A furnace lid hangs from its lifting arm on four eye bolts, whose nuts level it. Each bolt needs an anchorage on the lid.

- Datum: the outer face of the lid's flat dome, 304 stainless, 8 mm thick, with a 10 mm upright rib beneath the spot.
- The eye is 32 mm across and 17 mm thick. Its 16 mm pin lies level, 70 mm above the datum, and has 55.5 mm between head and clip.
- The bolt rises from the pin and must be free to tilt about it while the lid is levelled.
- The arm's underside is 223 mm above the datum.
- Worst load: if a lid clamp is left shut, the lift pulls up to 22 kN before its clutch slips. Allow for one of the four anchorages taking it all.
- Place: a warm hall with traces of ammonia.
- Quantity: 160 a year.

An upward pull of 22 kN has to pass from a pin into a thin dome. A solid fork does this: a 304 block, 55 × 40 mm and 88 mm high, welded to the dome over its rib. It is sawn from flat bar, then slotted, bevelled and drilled, which needs no special tools.

The slot is 18 mm wide for the 17 mm eye and runs right through the 40 mm depth, so the bolt can tilt. Its floor is at 53 mm, 1 mm below the eye. The 55 mm width leaves 0.5 mm of play on the pin, and the pin's hole is 16.2 mm.

That leaves two cheeks of 18.5 mm. The pin pulls against the 9.9 mm of metal above its hole, which shears on four planes: 22,000 / (4 × 18.5 × 9.9) = 30 MPa. Beside the hole, the tension is 22,000 / (2 × 18.5 × 23.8) = 25 MPa. Both are far below what 304 bears. The two long top edges have 10 mm bevels.

The part in CadQuery (millimetres):

```python
"""Hanger lug."""

import cadquery as cq

EYE_D = 32
PIN_HOLE = 16.2
SLOT_W = 18
HANGER_W = 55
HANGER_T = 40
HANGER_H = 88
HANGER_BEVEL = 10
HANGER_PIN_H = 70
HANGER_SLOT_H = HANGER_PIN_H - EYE_D / 2 - 1
STANDING = (True, True, False)

slot = cq.Workplane("XY", origin=(0, 0, HANGER_SLOT_H)).box(
    SLOT_W, HANGER_T, HANGER_H - HANGER_SLOT_H, centered=STANDING
)
pin_hole = (
    cq.Workplane("YZ", origin=(0, 0, HANGER_PIN_H))
    .circle(PIN_HOLE / 2)
    .extrude(HANGER_W / 2, both=True)
)

result = (
    cq.Workplane("XY")
    .box(HANGER_W, HANGER_T, HANGER_H, centered=STANDING)
    .faces(">Z")
    .edges("|X")
    .chamfer(HANGER_BEVEL)
    .cut(slot)
    .cut(pin_hole)
)
```
